This piece joins a square tube to the axle of a pitch joint on a desktop arm. Each arm has two: 600 a year, used indoors.

- Datum: joint axis and the link's centre plane.
- Axle: 10 mm, along the joint axis. Its 25 mm flange seats 11.5 mm from the centre plane, with four countersunk M3 screws on a 17 mm circle, at 45° to the link.
- Other side: the axle's bearing has its inner ring's face 6 mm from the centre plane. The fixed eye round it is 12.5 mm in radius there and widens to 17.5 mm at 9 mm.
- Tube: 16 mm square, starting 20 mm from the axis, with 4.5 mm cross holes parallel to the axis at 28.5 and 41.5 mm.
- Leads: tied beside the joint, 23 mm from the centre plane, and at the tube's mouth.
- Loads: 2.8 N m pitch held, 4.9 peak; 11.5 N m sideways.

Axle and tube must both sit without play, since any slack here is multiplied along the arm. The bore is reamed to 10 mm, and four countersunk screws into heat-set inserts key the flange. Round the eye I leave 0.5 mm free; only a 12.6 mm boss reaches in to stop the bearing's inner ring.

The tube enters a 30 mm deep socket. Spring pins of 4.5 mm pass through socket and tube: 2.8 N m over 13 mm is 215 N a pin, or about 8 MPa on the nylon. A screw inside each pin draws the socket walls onto the tube, and raised collars keep the nuts from turning.

Sintering the piece in PA12 allows an undercut hollow in the neck and 2 mm skins on the sides without pins. Axle bore and pin holes are then cut in one jig, so that they agree. Two small bridges take the cable ties.

The model, in CadQuery:

```python
"""Link bracket. Joins a tube to a trunnion, at the shoulder and at the elbow."""

import math
import cadquery as cq

WALL, LEAD_IN, RUN_GAP = 2.5, 0.5, 0.5
FIT = 0.1
SHELL = 2
DRAFT = 0.6
NUT = {3: (5.5, 2.4), 4: (7, 2)}  # the M4 is a thin nut
INSERT = {3: 4, 4: 5}
BRIDGE_L, BRIDGE_W, BRIDGE_H = 6, 4, 2.8  # bridge for a cable tie
SERVO_Y = -12  # front face of the servo that turns the axle
LIFT_BEARING = (10, 19, 5)
LIFT_BEARING_Z = 1
EYE_R = 12.5
EYE_FOOT_R = 17.5
EYE_FOOT_T = 3
EYE_TOP = LIFT_BEARING_Z + LIFT_BEARING[2]
EDGE = 0.3
TRUNNION_PCD = 17
RING_BOSS = 12.6
POST_Y = 16
POST_T = 7
TUBE = 16
TUBE_START = 20
BOLTS_IN = (8.5, 21.5)  # cross screws, from a tube's end
SPRING_PIN = {3: (4.5, 0.5), 4: (6, 0.75)}
SPRING_PIN_L = 22
BRACKET_R, BRACKET_Y, BRACKET_L, NUT_SUNK = 12.5, 11.5, 50, 1.5
BRACKET_HOLLOW = [(-1.5, 7.5), (4, 7.5), (6.5, 14), (6.5, 40), (-6.5, 40), (-6.5, 24), (-1.5, 14)]  # lightens the neck and the narrow walls of the socket
BRACKET_RING = (-2, 4)  # the hollow runs on round the axle


def turned(points):
    """An outline of (radius, y) turned about the axle."""
    return cq.Workplane("XY").polyline(points).close().revolve(360, (0, 0, 0), (0, 1, 0))


def insert_seat(size):
    """A tapered hole for a heat-set insert."""
    depth = INSERT[size] + 2
    r = (size + 1 - 2 * FIT) / 2
    return cq.Solid.makeCone(r, r + depth * math.tan(math.radians(DRAFT)), depth, cq.Vector(0, 0, -depth))


def tie_bridge(plane, stem=1, width=BRIDGE_W):
    """The lead lies along x on top of it, and the tie passes under it."""
    gap = cq.Workplane(plane).box(BRIDGE_L / 2, width, BRIDGE_H / 2, centered=(True, True, False))
    return (
        cq.Workplane(plane)
        .workplane(offset=-stem)
        .box(BRIDGE_L, width, BRIDGE_H + stem, centered=(True, True, False))
        .cut(gap)
    )


BRACKET_BOLTS = [(0, TUBE_START + z) for z in BOLTS_IN]
NUT_Y = SPRING_PIN_L + 2 * FIT - BRACKET_Y
BRACKET_BRIDGE = cq.Plane((0, POST_Y + POST_T, 21.5), (0, 0, 1), (0, 1, 0))
MOUTH_BRIDGE = cq.Plane((WALL / 2 - BRACKET_R, 7, BRACKET_L), (0, -1, 0), (0, 0, 1))  # brings the lead onto the back of the tube

bracket = (
    cq.Workplane("XZ", origin=(0, BRACKET_Y, 0))
    .moveTo(-BRACKET_R, 0)
    .threePointArc((0, -BRACKET_R), (BRACKET_R, 0))
    .lineTo(BRACKET_R, BRACKET_L)
    .lineTo(-BRACKET_R, BRACKET_L)
    .close()
    .extrude(2 * BRACKET_Y)
    .edges("|Y and >Z")
    .fillet(2.5)
    .faces("|Y")
    .edges()
    .chamfer(0.8)
)

# The socket of the tube, with a chamfer round its mouth
side = TUBE + 2 * FIT
mouth = cq.Workplane("XY", origin=(0, 0, BRACKET_L))
bracket = bracket.cut(mouth.rect(side, side).extrude(TUBE_START - BRACKET_L))
bracket = bracket.cut(mouth.rect(side + 2 * LEAD_IN, side + 2 * LEAD_IN).extrude(-LEAD_IN, taper=45))

hollow = (
    cq.Workplane("YZ", origin=(SHELL - BRACKET_R, 0, 0))
    .polyline(BRACKET_HOLLOW)
    .close()
    .extrude(2 * (BRACKET_R - SHELL))
    .edges("|X")
    .fillet(1)
)
ring = (
    cq.Workplane("ZX", origin=(0, BRACKET_RING[0], 0))
    .circle(BRACKET_R - SHELL)
    .circle(LIFT_BEARING[0] / 2 + SHELL)
    .extrude(BRACKET_RING[1] - BRACKET_RING[0])
)
bracket = bracket.cut(hollow).cut(ring)

# What a link bracket leaves free round an eye, but for a boss that stops the inner ring of the bearing
eye_room = turned([
    (0, SERVO_Y),
    (EYE_FOOT_R + RUN_GAP, SERVO_Y),
    (EYE_FOOT_R + RUN_GAP, SERVO_Y + EYE_FOOT_T + RUN_GAP),
    (EYE_R + RUN_GAP, SERVO_Y + EYE_TOP + RUN_GAP),
    (RING_BOSS / 2, SERVO_Y + EYE_TOP + RUN_GAP),
    (RING_BOSS / 2, SERVO_Y + EYE_TOP),
    (0, SERVO_Y + EYE_TOP),
])
bracket = bracket.cut(eye_room)

# The reamed bore of the trunnion, and the inserts in which four countersunk screws key its flange without play
bore_r = LIFT_BEARING[0] / 2
bore = turned([
    (0, SERVO_Y),
    (bore_r, SERVO_Y),
    (bore_r, BRACKET_Y - EDGE),
    (bore_r + EDGE, BRACKET_Y),
    (0, BRACKET_Y),
])
seat = insert_seat(3)
inserts = (
    cq.Workplane("ZX", origin=(0, BRACKET_Y, 0))
    .polarArray(TRUNNION_PCD / 2, 45, 360, 4)
    .eachpoint(lambda loc: seat.moved(loc), True)
)
bracket = bracket.cut(bore).cut(inserts)

# The hole of a spring pin, under a collar that keeps the nut of its screw from turning
collars = (
    cq.Workplane("XZ", origin=(0, NUT_Y - 1, 0))
    .pushPoints(BRACKET_BOLTS)
    .circle((NUT[3][0] + 3.8) / 2)
    .extrude(-(NUT_SUNK + 1))
)
nuts = cq.Workplane("XZ", origin=(0, NUT_Y, 0)).pushPoints(BRACKET_BOLTS)
pockets = nuts.polygon(6, (NUT[3][0] + 2 * FIT) / math.cos(math.pi / 6)).extrude(-(NUT_SUNK + 1))
pins = nuts.circle(SPRING_PIN[3][0] / 2).extrude(2 * BRACKET_Y)
bracket = bracket.union(collars).cut(pockets).cut(pins)

bracket = bracket.union(tie_bridge(BRACKET_BRIDGE, POST_Y + POST_T - BRACKET_Y))
bracket = bracket.union(tie_bridge(MOUTH_BRIDGE, WALL, WALL))

result = bracket
```
